- Ends the travel of a telescopic shaft, and carries the sleeve that guides its inner member.
- Inner member: square steel tube, 45 mm across the flats and 60.9 mm across its rounded corners, with 2.5 mm walls and a 5.1 mm hole in the middle of each face, 5 mm from its end. The ring's outer face is flush with that end.
- Outer tube: 70 mm bore, sliding past.
- Guide sleeve: acetal, 69.8 mm outside and at least 1.5 mm thick. It will be made to fit round the ring and must stay on without screws.
- Foam buffers meet both faces. A hard stop brings up to 10 kN along the axis, from either side.
- Length: at most 12 mm, since more costs travel.
- Quantity: 60 a year.

A 10 kN blow has to pass from a ring into a thin square tube, within 12 mm of length. Glue alone is a risk there, so the ring is bonded and also pinned through the tube's four holes.

It is 10 mm long, which puts the pins in the middle. Each pin is 5 x 12 mm and ends flush with the tube's bore, so it presses on 9.4 mm of ring: 2500/(5 x 9.4) = 53 MPa on average. But the tube's wall pushes it 6.05 mm from the middle of that length, so the inner edge of the hole bears 53 x (1 + 6 x 6.05/9.4) = 258 MPa. Aluminium 6061-T6 yields at about 276 MPa, so the pins alone hold the blow, with little to spare; the bond comes on top. The same lever bends each pin to 6.2 N m / 12.3 mm³ = 500 MPa, so the pins must be hardened. The pin holes are reamed 0.03 mm tight.

The outside is 66.5 mm, which leaves 1.65 mm for the guide sleeve. A groove 0.4 mm deep and 6 mm wide takes a bead inside the sleeve, so it snaps on and also shuts the pins in. At the corners of the 45.2 mm square hole 2.0 mm of metal remains under the groove; a smaller outside would thin it further.

The ring is turned and grooved from a sawn slice, and the square is milled. Chamfers of 0.8 mm help the sleeve on.

CAD program (CadQuery, mm):

```python
"""Stop ring."""

import cadquery as cq

PRESS = 0.03
BOND = 0.2  # epoxy gap on the diameter
SQUARE, SQUARE_CORNER = 45, 2.6  # across the ground flats; corner of the holes that take it
STOP_RING_D, STOP_RING_T, STOP_PIN = 66.5, 10, (5, 12)
STOP_RING_CHAMFER = 0.8
BEAD_D = STOP_RING_D - 0.8
BEAD_FROM = 2
BEAD_TO = STOP_RING_T - 2
STOP_RING_PROFILE = [
    (0, 0),
    (STOP_RING_D / 2 - STOP_RING_CHAMFER, 0),
    (STOP_RING_D / 2, STOP_RING_CHAMFER),
    (STOP_RING_D / 2, BEAD_FROM),
    (BEAD_D / 2, BEAD_FROM),
    (BEAD_D / 2, BEAD_TO),
    (STOP_RING_D / 2, BEAD_TO),
    (STOP_RING_D / 2, STOP_RING_T - STOP_RING_CHAMFER),
    (STOP_RING_D / 2 - STOP_RING_CHAMFER, STOP_RING_T),
    (0, STOP_RING_T),
]

square_hole = (
    cq.Workplane("XY")
    .rect(SQUARE + BOND, SQUARE + BOND)
    .extrude(STOP_RING_T)
    .edges("|Z")
    .fillet(SQUARE_CORNER)
)

pin_hole = (
    cq.Workplane("YZ", origin=(STOP_RING_D / 2, 0, STOP_RING_T / 2))
    .circle((STOP_PIN[0] - PRESS) / 2)
    .extrude(-STOP_PIN[1])
)

ring = (
    cq.Workplane("XZ")
    .polyline(STOP_RING_PROFILE)
    .close()
    .revolve(360, (0, 0, 0), (0, 1, 0))
    .cut(square_hole)
)
for angle in (0, 90, 180, 270):
    ring = ring.cut(pin_hole.rotate((0, 0, 0), (0, 0, 1), angle))

result = ring
```
